The rear cover of a robot slides on from behind, and its tail wall then needs two firm points to be screwed to. Design that point; 800 a year. It stands on a level aluminium plate. From the top of the plate's rear edge, M5 threads lie 14 and 32 mm forward. The inner face of the 3 mm plastic tail passes 9.6 mm behind the edge at plate height, and leans forward by 5 degrees as it rises. An M5 screw comes through it from behind, square to the wall, about 16 mm above the plate. Other units begin 48 mm forward of the edge, and a battery stands 14 mm to one side of the screw. Porters pull the robot by this cover, which puts 100 N rearward on each point. With the screw out, the cover must slide straight off.

An L of 3 mm steel, 24 mm wide, does it: a foot on the plate and an upright flat against the tail. The upright leans by the same 5 degrees, so the screw pulls the plastic onto a full face and doesn't bend it. Nothing hooks round the wall, and the cover slides off once the screw is out.

The thread is a pressed-in M5 nut on the hidden side, since 3 mm of sheet would give under four turns. The upright ends 26 mm above the plate, just past the nut.

A pull of 100 N at 16 mm is 1.6 Nm. At the foot's weakest section, through a 5.5 mm screw hole, that is 58 MPa against 235. Two screws in line keep the foot from turning.

It is laser cut, bent once, tumbled and zinc plated, and the same piece fits left and right.

CAD program (CadQuery, mm):

```python
"""Cover bracket. Leans with the rear cover's tail, which is screwed to it; with the tail's screw out at both brackets, the cover slides straight off backward.
x runs rearward and z up, from the robot's origin at floor level: the top of the plate's rear edge is at x = 412, z = 352. The bracket's middle is at y = 0."""

import math
import cadquery as cq

WALL = 3
DRAFT = 5
RIM_Z = 222
TAIL_X = 436
COVER_SCREW_Z = 368
SHEET, BEND_R = 3, 3
TOP_Z = 346
TOP_T = 6
LOAD_Z = TOP_Z + TOP_T
CLINCH_HOLE = {4: 5.4, 5: 6.4, 6: 8.7}
CLEAR = {3: 3.4, 4: 4.5, 5: 5.5, 6: 6.6, 8: 9, 12: 12.5}
BRACKET_FOOT_X = (380, 398)
BRACKET_W = 24


def slope(angle):
    return math.tan(math.radians(angle))


def on_tail(y, z):
    """A place on the rear cover's tail, z outward and x upward."""
    lean = slope(DRAFT)
    return cq.Plane(origin=(TAIL_X - (z - RIM_Z) * lean, y, z), xDir=(-lean, 0, 1), normal=(1, 0, lean))


def inner_wall(reach, z):
    """How far out a shell's inner face lies at a height, from the reach of its rim."""
    return reach - WALL / math.cos(math.radians(DRAFT)) - (z - RIM_Z) * slope(DRAFT)


def outside(z):
    """The upright's face against the tail."""
    return inner_wall(TAIL_X, z), z


def inside(z):
    """The upright's face away from the tail."""
    return inner_wall(TAIL_X, z) - SHEET / math.cos(math.radians(DRAFT)), z


foot_x = BRACKET_FOOT_X[0] - 10
foot_top = LOAD_Z + SHEET
end_z = COVER_SCREW_Z + 10
end_rise = SHEET / 2 * math.sin(math.radians(DRAFT))  # the upright's end is square to the sheet

bracket = (
    cq.Workplane("XZ")
    .polyline([
        (foot_x, LOAD_Z),
        outside(LOAD_Z),
        outside(end_z + end_rise),
        inside(end_z - end_rise),
        inside(foot_top),
        (foot_x, foot_top),
    ])
    .close()
    .extrude(BRACKET_W / 2, both=True)
)

# the bend
bend_x, bend_z = inside(foot_top)
bracket = bracket.edges("|Y").edges(cq.selectors.NearestToPointSelector((bend_x, 0, bend_z))).fillet(BEND_R)
bracket = bracket.edges("|Y").edges(">X").fillet(BEND_R + SHEET)

# the tail's screw, and the foot's two
tail_hole = cq.Workplane(on_tail(0, COVER_SCREW_Z)).circle(CLINCH_HOLE[5] / 2).extrude(-(WALL + SHEET + 1))
foot_holes = (
    cq.Workplane("XY", origin=(0, 0, LOAD_Z))
    .pushPoints([(x, 0) for x in BRACKET_FOOT_X])
    .circle(CLEAR[5] / 2)
    .extrude(SHEET)
)

result = bracket.cut(tail_hole).cut(foot_holes)
```
